A 230 V servo motor takes power and encoder signals through one connector on its cover, and this piece holds the nine contacts; 50,000 a year. From the middle of its underside, which lies 1 mm above the cover: 1 mm pins, 5.9 long with their 1.7 mm collars, stand at y = 3.57 (earth at x = -7.2, phases at -2.8, 1.6 and 6) and at y = -3.57 (five signals, 2.54 apart, middle at 2.5), with tails entering sockets below through a 19.8 × 14.8 window. M2 screws stand at (±13, ±7.3), two for this piece and two for the cable's plug, which must not go in reversed. A dust cap, 32.2 × 20.6 inside, closes at 8.8 and snaps under the four edges with catches 0.45 deep. Phases need 3.2 mm over plastic from each other and 6.4 from signals, and earth must mate first.

Glass-filled, flame-retardant PBT is moulded round the contacts and four brass sleeves, so nothing can loosen, and the screws clamp brass.

The plate is 32 × 20.4 × 2 mm. On it stands a shroud with 1.2 mm walls, 8.8 mm high from the underside. The pins end at least 1.7 mm below its rim. One of its corners is cut back 6 mm where the others have 3 mm, and stops a reversed plug at the rim. The earth contact sits on a small pad 0.6 mm higher than the rest, so it mates first.

Between the rows only 6.1 mm of plastic surface would lie, which is less than 6.4 mm. A wall in the shroud lengthens that path, and another, 7 mm deep, parts the tails below. Phase pins are 3.4 mm apart.

Bars under the plate, 2 mm deep, support the contacts where they leave it. Rebates 0.5 mm deep under the edges take the cap's catches.

The part in CadQuery (millimetres):

```python
"""Connector insert. Moulded round the contacts and the screws' sleeves; its underside lies on z = 0. A wall on each side parts power from signals."""

import math
import cadquery as cq

FRAME = 40
HALF = FRAME / 2
CHANNEL_WALL = 12.6
BLOCK_TOP = 26.2
HUB_Z = 46.5
HUB_L = 7
SENSE_GAP = 2
BOARD_T = 1
BOARD_Z = HUB_Z + HUB_L + SENSE_GAP
SOCKET_WAYS = 5
SOCKET_PITCH = 2.54
SOCKET_X = -1.2
PORT_X, PORT_Z = (CHANNEL_WALL - HALF) / 2, 54.2
PORT_SCREW_X = 13
PORT_SCREW_Z = 7.3
INSERT, INSERT_T = (32, 20.4), 2
PAD_GAP = 1
SLEEVE = (2.4, 3.2, PAD_GAP + INSERT_T)  # bore, outside, length: the screws clamp these, and the bore lets the insert follow its pins
SHROUD, SHROUD_CUT, SHROUD_KEY, SHROUD_WALL = (24.6, 14.6), 3, 6, 1.2
BARRIER, BARRIER_DEEP = (18, 1.2), 7
CONTACT_BAR_W, CONTACT_BAR_H, CONTACT_SEAT, EARTH_LEADS = 2.8, 2, 0.6, 0.6
CONTACT_ROW = BOARD_Z + BOARD_T + SOCKET_PITCH / 2 - PORT_Z
POWER_XS = (-7.2, -2.8, 1.6, 6)  # PE, W, V, U: to IEC 60034-8, the sequence U, V, W turns the shaft clockwise, seen from its tip
SOCKET_XS = [(k - SOCKET_WAYS // 2) * SOCKET_PITCH for k in range(SOCKET_WAYS)]  # 5 V, 0 V, D+, D-, screen
PIN_D, PIN_L, CONTACT_COLLAR, CONTACT_NECK, CONTACT_TAIL_D, CONTACT_TAIL_L = 1, 5.9, (1.7, 0.6), 3.4, 0.8, 9
CAP_Y = 27.4
CAP_H = 9.8
CAP_WALL = 1.2
CAP_PLUG_L = 3
CATCH_LS = (8, 18)
REBATE = (0.5, 1.1)


def level(z):
    return cq.Workplane("XY", origin=(0, 0, z))


def pad(size, radius, z):
    return level(z).placeSketch(cq.Sketch().rect(*size).vertices().fillet(radius))


def octagon(size, cut, radius, z, inset=0, key=None):
    """A rectangle with cut corners; key is a larger cut at -x, -y."""
    a, b = size[0] / 2 - inset, size[1] / 2 - inset
    c, k = (v - inset * (2 - math.sqrt(2)) for v in (cut, key or cut))
    points = [(a, b - c), (a - c, b), (c - a, b), (-a, b - c), (-a, k - b), (k - a, -b), (a - c, -b), (a, c - b)]
    return level(z).placeSketch(cq.Sketch().polygon(points + points[:1]).vertices().fillet(radius))


INSERT_SCREWS = [(-PORT_SCREW_X, PORT_SCREW_Z), (PORT_SCREW_X, -PORT_SCREW_Z)]
PLUG_SCREWS = [(-x, y) for x, y in INSERT_SCREWS]  # the cable's plug is screwed to these


def shroud(z, inset=0, radius=0.8):
    """The shroud's outline. Its one larger corner stops a reversed plug at the rim."""
    return octagon(SHROUD, SHROUD_CUT, radius, z, inset, SHROUD_KEY)


def insert_edges(size, profile, longer=0):
    """A strip of the profile (inward, z) in the middle of each side of a rectangle."""
    strips = cq.Workplane("XY")
    for angle in (0, 90, 180, 270):
        side = angle // 90 % 2
        strip = (
            cq.Workplane("XZ")
            .polyline([(size[side] / 2 - inward, z) for inward, z in profile])
            .close()
            .extrude(CATCH_LS[side] / 2 + longer, both=True)
        )
        strips = strips.add(strip.rotate((0, 0, 0), (0, 0, 1), angle))
    return strips.combine()


SHROUD_TOP = CAP_Y + CAP_H - CAP_WALL - BLOCK_TOP - PAD_GAP
SIGNAL_XS = [SOCKET_X + x - PORT_X for x in SOCKET_XS]
CONTACTS = [(x, CONTACT_ROW, CONTACT_SEAT + EARTH_LEADS * (x == POWER_XS[0])) for x in POWER_XS] + [(x, -CONTACT_ROW, CONTACT_SEAT) for x in SIGNAL_XS]


def insert_rebates():
    deep, high = REBATE
    return insert_edges(INSERT, [(-1, 0), (deep + 0.05, 0), (deep, high), (-1, high)], 0.5)


def contact_profile():
    """Half section of a contact; the collar's underside lies on z = 0. The pin takes the cable's plug, and the tail enters a socket in the motor."""
    pin, tail, (collar, thick) = PIN_D / 2, CONTACT_TAIL_D / 2, CONTACT_COLLAR
    return [(0, -CONTACT_TAIL_L), (tail - 0.2, -CONTACT_TAIL_L), (tail, 0.5 - CONTACT_TAIL_L), (tail, -CONTACT_NECK - 0.3), (pin, -CONTACT_NECK), (pin, 0), (collar / 2, 0), (collar / 2, thick),
            (pin, thick), (pin, PIN_L - 0.4), (pin - 0.2, PIN_L), (0, PIN_L)]


def make_contact():
    return cq.Workplane("XZ").polyline(contact_profile()).close().revolve(360, (0, 0), (0, 1))


body = pad(INSERT, 1.5, 0).extrude(INSERT_T, taper=1).faces(">Z").edges().chamfer(0.3)
body = body.cut(insert_rebates())

shroud_foot = cq.selectors.BoxSelector(
    (-SHROUD[0] / 2 - 0.2, -SHROUD[1] / 2 - 0.2, INSERT_T - 0.1),
    (SHROUD[0] / 2 + 0.2, SHROUD[1] / 2 + 0.2, INSERT_T + 0.1),
    boundingbox=True,
)
body = (
    body.union(shroud(INSERT_T, radius=1.2).extrude(SHROUD_TOP - INSERT_T, taper=0.5))
    .edges(shroud_foot)
    .fillet(0.4)
    .cut(shroud(SHROUD_TOP, SHROUD_WALL).extrude(INSERT_T - SHROUD_TOP, taper=0.5))
    .union(pad((SHROUD[0] - SHROUD_WALL, 1), 0.2, INSERT_T).extrude(SHROUD_TOP - INSERT_T - CAP_PLUG_L - 0.5, taper=0.5))
    .union(pad(BARRIER, 0.4, 0).extrude(-BARRIER_DEEP, taper=1))
)

for xs, y in ((POWER_XS, CONTACT_ROW), (SIGNAL_XS, -CONTACT_ROW)):
    bar = (
        level(0)
        .pushPoints([((xs[0] + xs[-1]) / 2, y)])
        .slot2D(xs[-1] - xs[0] + CONTACT_BAR_W, CONTACT_BAR_W)
        .extrude(-CONTACT_BAR_H, taper=2)
    )
    body = body.union(bar)
body = body.union(level(INSERT_T).pushPoints([CONTACTS[0][:2]]).circle(CONTACT_BAR_W / 2).extrude(EARTH_LEADS, taper=2))

contact = make_contact()
for at in CONTACTS:
    body = body.cut(contact.translate(at))

body = body.cut(level(-PAD_GAP).pushPoints(INSERT_SCREWS + PLUG_SCREWS).circle(SLEEVE[1] / 2).extrude(SLEEVE[2]))

result = body
```
